Under a slewing mast is a narrow room that holds a mains slip ring. It needs a lid that a fitter can remove to lift the slip ring out.

1. The room lies between two plates 76.6 mm apart. Its end walls reach from 62 mm behind the slewing axis to 222 mm ahead. A third wall of the same height crosses it 102.5 to 112 mm ahead.
2. Each end wall has an M4 thread in its top edge, on the centre line, 57.2 mm behind and 217.2 mm ahead.
3. Two fixed 19 mm bars cross the gap 101 and 201 mm ahead. Their undersides are 8.5 mm above the walls, so the lid must slide out rearward beneath them.
4. A 10 mm mains cable rises 24 mm to the right and 38 mm behind the axis, in a rubber grommet made for a 20 mm hole in a 5 mm panel. It comes from a 27 mm plug on the slip ring, under the lid.
5. Indoor factory use; no load but a resting tool. 200 a year.

A flat plate can do all of this, so it is laser-cut from mild steel S235, deburred and painted, with no bends.

The thickness is 4.76 mm. That suits the grommet's 5 mm groove and leaves 3.7 mm under the cross bars, enough to slide the lid out once the cable is clear of it. Folded edges would stiffen a thinner sheet but would catch on the walls or the bars.

It is 76 mm wide, 0.3 mm clear of each mast plate, and 284 mm long, flush with the outer faces of the end walls. Two 4.5 mm holes take the M4 screws, and a 20 mm hole takes the grommet.

A slot 12 mm wide runs from this hole to the lid's right-hand edge. With a closed hole, the lid couldn't be taken off with the mains cable in place: the plug doesn't pass 20 mm, and after about 15 mm of sliding the cable would jam against the rear wall. With the mains unplugged, the fitter pushes the grommet up the cable, slides the lid back 12 mm, tips its rear end up over the mast plates and slips the cable out sideways.

CAD program (FreeCAD, mm):

```python
"""Foot lid."""

import FreeCAD as App
import Part
from FreeCAD import Vector

PLATE_5 = 4.76
PLATE_10 = 9.53
CLEAR = {2: 2.4, 3: 3.4, 4: 4.5, 5: 5.5, 6: 6.6, 8: 9, 10: 11, 12: 13, 16: 18}  # ISO 273, except for M16
MAST_FRONT = 222
FOOT_BACK = -62
MAST_GAP = 76.6
LID_PLAY = 0.6
LID_SCREW = 4
GROMMET_AT, GROMMET_HOLE = (24, -38), 20
CABLE_SLOT = 12  # lets the 10 mm mains cable out sideways
LID_SCREWS = [(0, FOOT_BACK + PLATE_10 / 2), (0, MAST_FRONT - PLATE_10 / 2)]

width = MAST_GAP - LID_PLAY
lid = Part.makeBox(width, MAST_FRONT - FOOT_BACK, PLATE_5, Vector(-width / 2, FOOT_BACK, 0))
for x, y in LID_SCREWS:
    lid = lid.cut(Part.makeCylinder(CLEAR[LID_SCREW] / 2, PLATE_5, Vector(x, y, 0)))
x, y = GROMMET_AT
lid = lid.cut(Part.makeCylinder(GROMMET_HOLE / 2, PLATE_5, Vector(x, y, 0)))
lid = lid.cut(Part.makeBox(MAST_GAP / 2, CABLE_SLOT, PLATE_5, Vector(x, y - CABLE_SLOT / 2, 0)))  # out past the right-hand edge

result = lid.removeSplitter()
Part.show(result)
```
